Closes the motor room in a robot's elbow against dust and spatter. Positions in mm: x forward, z up, from the elbow axis.

- Opening: two lobes, radius 83 about (0,0) and 55 about (138,64), joined by hollow arcs about (224,-182) and (-51,506).
- The flat rim round it is 18 wide, with a foam seal 1 thick when squeezed.
- Nine M4 threads: (-89,0), (-63,-63), (-3,-89), (112,-17), (173,14), (199,64), (173,114), (115,121), (15,92).
- Four M6 threads take posts for a customer's bracket, which stand on this part: (-35,82), (-70,55), (35,-82), (70,-55).
- It comes off for service of motor and belt.
- Nothing inside touches it.
- 400 a year.

The rim is flat, so the cover can be too: 2 mm aluminium sheet, laser cut and painted, light enough to lift off with one hand.

Its outline follows the opening 13 mm further out, with lobes of 96 and 68 mm radius. That puts the screws near the middle of the seal's width and leaves about 5 mm of the rim showing, so the edge never overhangs.

Nine 4.5 mm holes take the M4 screws. Four 6.6 mm holes pass the studs of the bracket posts, which clamp the sheet as they are tightened and so help to press the foam along the large lobe. The bracket's load goes through the studs into the housing.

The cover is 316 mm long, just over what our tumbler takes, so both edges of the outline are chamfered 0.4 mm on the mill.

The model, in FreeCAD:

```python
"""Elbow cover, drawn flat: x forward and y up from the elbow axis (y is the brief's z), and z through the sheet, from its outer face at z = 0."""

import math
import FreeCAD as App
import Part
from FreeCAD import Vector

BREAK = 0.4  # chamfer of the milled edges that a hand meets
CLEAR = {4: 4.5, 6: 6.6}


def polar(radius, angle, x=0, y=0):
    return x + radius * math.cos(math.radians(angle)), y + radius * math.sin(math.radians(angle))


def grown(circles, by):
    return [(x, y, r + by) for x, y, r in circles]


def hollow(a, b, radius):
    """The hollow arc that leads from one circle of an outline to the next."""
    u, v, apart = a[2] + radius, b[2] + radius, math.dist(a[:2], b[:2])
    off = -math.acos((u * u + apart * apart - v * v) / (2 * u * apart))
    return *polar(u, math.degrees(math.atan2(b[1] - a[1], b[0] - a[0]) + off), *a[:2]), -radius


def touch(a, b):
    """The point where one circle of an outline meets the next."""
    return polar(abs(a[2]), math.degrees(math.atan2(b[1] - a[1], b[0] - a[0])), *a[:2])


def outline(circles):
    """The face inside a band of touching arcs, laid anticlockwise; a hollow arc has a negative radius."""
    touches = [touch(a, b) for a, b in zip(circles, circles[1:] + circles[:1])]
    edges = []
    for (x, y, r), arrive, leave in zip(circles, touches[-1:] + touches[:-1], touches):
        way_in = math.degrees(math.atan2(arrive[1] - y, arrive[0] - x))
        way_out = math.degrees(math.atan2(leave[1] - y, leave[0] - x))
        turn = (way_out - way_in) % 360 if r > 0 else -((way_in - way_out) % 360)
        middle = polar(abs(r), way_in + turn / 2, x, y)
        edges.append(Part.Arc(Vector(*arrive, 0), Vector(*middle, 0), Vector(*leave, 0)).toShape())
    return Part.Face(Part.Wire(edges))


ELBOW_LOBE = (0, 0, 109)
ROLL_LOBE = (138, 64, 81)
ELBOW_SIDE = [ELBOW_LOBE, hollow(ELBOW_LOBE, ROLL_LOBE, 180), ROLL_LOBE, hollow(ROLL_LOBE, ELBOW_LOBE, 400)]
ELBOW_COVER_SCREWS = [
    *(polar(20 - r, a, x, z) for (x, z, r), a in zip(ELBOW_SIDE[1::2], (124, -81))),
    *(polar(89, a) for a in (180, 225, 268)),
    *(polar(61, a, *ROLL_LOBE[:2]) for a in (-55, 0, 55, 112)),
]
ELBOW_POSTS = [polar(89, a) for a in (113, 142, 293, 322)]  # for a bracket over the cover
COVER_T = 2
ELBOW_COVER = grown(ELBOW_SIDE, -13)

cover = outline(ELBOW_COVER).extrude(Vector(0, 0, COVER_T))
rims = [edge for edge in cover.Edges if edge.BoundBox.ZLength < COVER_T / 2]
cover = cover.makeChamfer(BREAK, rims)

holes = [
    Part.makeCylinder(d / 2, COVER_T + 2, Vector(x, y, -1))
    for d, places in [(CLEAR[4], ELBOW_COVER_SCREWS), (CLEAR[6], ELBOW_POSTS)]
    for x, y in places
]

result = cover.cut(Part.makeCompound(holes))
Part.show(result)
```
